Last gear in the wheel drive of a floor robot: it takes the torque from a nylon pinion and hands it to the wheel's axle. Two per robot, so 400,000 a year.

The pinion has 12 teeth of module 0.7, 20° pressure angle and a profile shift of +0.3, at 19.95 mm from the axle. The step needed is 3.75:1. Torque at the axle is 0.2 N m in normal running, at 70 to 90 rpm, and 0.8 N m at a stall.

Measure along the axle from the ring on the gearbox cover that the gear may bear on, 9.4 mm across. The pinion's teeth reach from −0.1 to 5.7. From 5.7 to 9.2 the pinion's own large wheel sweeps past, to within 5.1 mm of the axle's centre. The bush's end stands at 13. The axle is 5.96 mm thick and knurled under the gear. The box is closed.

12 × 3.75 gives 45 teeth, and a shift of −0.3 balances the pinion's, so the centres stay at 0.7 × 57 / 2 = 19.95 mm. At a stall the teeth carry 0.8 / 0.01575 = 51 N. Over a 5 mm face that is about 51 / (5 × 0.7 × 0.37) = 39 MPa, which acetal stands. Acetal also runs well against nylon.

The neighbour's wheel leaves 5.1 mm of radius, so the hub is 9.4 mm across. It reaches on to 12.8, just short of the bush, and gives the axle a long grip. Ring and bush hold the gear endways with 0.2 mm of play at each end.

A recess 2.6 mm deep thins the web to 2.4 mm, nearer to the hub's wall, so that it shrinks evenly. The bore is cored from both ends: 5.88 mm where the pins meet, about 6.0 at the mouths, so the knurl bites in the middle. It is injection moulded, with its gate on the web, which touches nothing.

The model, in CadQuery:

```python
"""Axle gear, about the z axis. The cover's ring, from which the text measures, is at z = 94.7; the bush lies up from it."""

import math
import cadquery as cq

DRAFT = 0.6  # degrees, on hub and bore; teeth and recess are straight
CASE_WALL = 1.8  # gear cases
WHEEL_STAGES = ((0.5, 12, 48), (0.6, 12, 48), (0.7, 12, 45))  # module and teeth, 60:1
STAGE_X = ((104.3, 107.3), (100.4, 103.9), (94.9, 99.9))  # the faces of each stage's wheel
CASE_X = 109.5
SPLIT_X = 100.5


def polar(r, angle):
    return r * math.cos(math.radians(angle)), r * math.sin(math.radians(angle))


def teeth(module, count, shift, z):
    """An involute spur gear, 20 degrees, with a tooth on +x and 0.15 module of backlash in a pair."""
    pitch, pressure = module * count / 2, math.radians(20)
    base, root, tip = pitch * math.cos(pressure), pitch + module * (shift - 1.25), pitch + module * (shift + 1)
    middle = (base + tip) / 2

    def half(r):
        roll = math.acos(min(base / r, 1))
        thick = math.pi / 2 + 2 * shift * math.tan(pressure) - 0.075
        return math.degrees(thick / count + math.tan(pressure) - pressure - math.tan(roll) + roll)

    step = 360 / count
    outline = cq.Workplane("XY", origin=(0, 0, z)).moveTo(*polar(base, -half(base)))
    for at in (k * step for k in range(count)):
        outline = (
            outline
            .threePointArc(polar(middle, at - half(middle)), polar(tip, at - half(tip)))
            .lineTo(*polar(tip, at + half(tip)))
            .threePointArc(polar(middle, at + half(middle)), polar(base, at + half(base)))
            .lineTo(*polar(root, at + half(base)))
            .lineTo(*polar(root, at + step - half(base)))
            .lineTo(*polar(base, at + step - half(base)))
        )
    return outline.close()


def turned(*points):
    """A solid of revolution about the z axis, from points (radius, z)."""
    return cq.Workplane("XZ").polyline(points).close().revolve(360, (0, 0), (0, 1))


inner, outer = STAGE_X[2]
module, _, large_count = WHEEL_STAGES[2]
hub_top = CASE_X - CASE_WALL - 0.2
slope = math.tan(math.radians(DRAFT))

wheel = teeth(module, large_count, -0.3, inner).extrude(outer - inner)
recess = cq.Workplane("XY", origin=(0, 0, outer)).circle(24 / 2).circle(9.4 / 2).extrude(-2.6)
hub = turned(
    (0, outer),
    (9.4 / 2, outer),
    (9.4 / 2 - (hub_top - outer) * slope, hub_top),
    (0, hub_top),
)

# Long hole, cored from both ends: full size where the pins meet.
bore = turned(
    (0, inner),
    (5.88 / 2 + (SPLIT_X - inner) * slope, inner),
    (5.88 / 2, SPLIT_X),
    (5.88 / 2 + (CASE_X - SPLIT_X) * slope, CASE_X),
    (0, CASE_X),
)
lead_in = turned((0, hub_top - 0.4), (6 / 2, hub_top - 0.4), (6 / 2 + 0.4, hub_top), (0, hub_top))

result = wheel.cut(recess).union(hub).cut(bore).cut(lead_in)
```
